A lift latch on a cleanroom door turns on this mount.

Datum: the lever's pivot axis on the door's face; x to the free edge, y up.
- The door ends at x = 14 mm. Its edge is rounded, so the face is flat only to x = 11 mm.
- Two M4 screws come through the door at x = -9, y = ±10 mm and stand out 7 mm.
- The pivot screw has an M8 x 1 threaded end 10.5 mm long and seats 11 mm above the door. It must not work loose.
- The lever moves between 12.5 and 18 mm above the door. At rest it lies along x; left of the pivot its edge is 12 mm below the axis. Its nose, to the right, is 10 mm wide.
- The mount must stop the lever at rest and again after the nose has swung down 60°.
- Worst load: 150 N outward on the lever at x = -72, with 220 N inward at x = 23.
- Isopropanol wipes.

Make 400 a year.

The mount has to give a deep thread, a flat seat and two stops. I mill it in one piece from free-cutting brass and chrome it. At 400 a year a casting die wouldn't pay.

The block is 50 x 32 mm and 11 mm thick, so its top is the pivot's seat and the M8 x 1 thread uses the full depth. It ends at x = 13 mm, just inside the door's edge. The two M4 holes are blind, 8.2 mm deep, which keeps the front closed and clears the 7 mm screw ends.

A 6 mm high lug along the lower edge makes both stops. Its top lies 12 mm below the axis, where the resting lever lands. Its right end is slanted to meet the side of the nose at 60°.

In the worst pull the block tips about the end of the door's flat face, at x = 11 mm, and each M4 screw carries roughly 380 N, a light load. A cross hole from the top takes an M4 set screw that locks the pivot.

The model, in build123d:

```python
"""Front latch base."""

from math import cos, radians, tan
from build123d import *

CORE_RIGHT = 412
PIVOT_X = 421
LIFT = 60
BASE_X, BASE_H, BASE_T, BASE_R, LUG = (-37, 13), 32, 11, 3, 6
BASE_SCREWS = [(CORE_RIGHT - PIVOT_X, v) for v in (-10, 10)]
BASE_TAP = 8.2
HUB = 12
NOSE = 5
PIVOT_M = 8
ON = (Align.CENTER, Align.CENTER, Align.MIN)


def outline(*points):
    with BuildSketch() as sketch:
        with BuildLine():
            Polyline(*points, close=True)
        make_face()
    return sketch.sketch


def span(u0, u1, v0, v1):
    return outline((u0, v0), (u1, v0), (u1, v1), (u0, v1))


def lug_points():
    """The lever rests on this lug, and its nose meets the slanted end at full lift."""
    def nose_edge(y):
        return (-y - NOSE / cos(radians(LIFT))) / tan(radians(LIFT)), y
    return [(BASE_X[0], -HUB), (BASE_X[0] + 12, -HUB), nose_edge(-HUB - 1), nose_edge(-BASE_H / 2), (BASE_X[0], -BASE_H / 2)]


with BuildPart() as base:
    with BuildSketch() as plan:
        add(span(*BASE_X, -BASE_H / 2, BASE_H / 2))
        fillet(plan.vertices(), BASE_R)
    extrude(amount=BASE_T)
    with BuildSketch(Plane.XY.offset(BASE_T)):
        add(outline(*lug_points()))
        add(plan.sketch, mode=Mode.INTERSECT)
    extrude(amount=LUG)
    Hole(PIVOT_M / 2)
    with Locations(*BASE_SCREWS):
        Cylinder(4 / 2, BASE_TAP, align=ON, mode=Mode.SUBTRACT)
    with Locations(Pos(0, BASE_H / 2, BASE_T / 2) * Rot(-90, 0, 0)):
        Hole(4 / 2, BASE_H / 2)  # for the set screw that locks the pivot

result = base.part
```
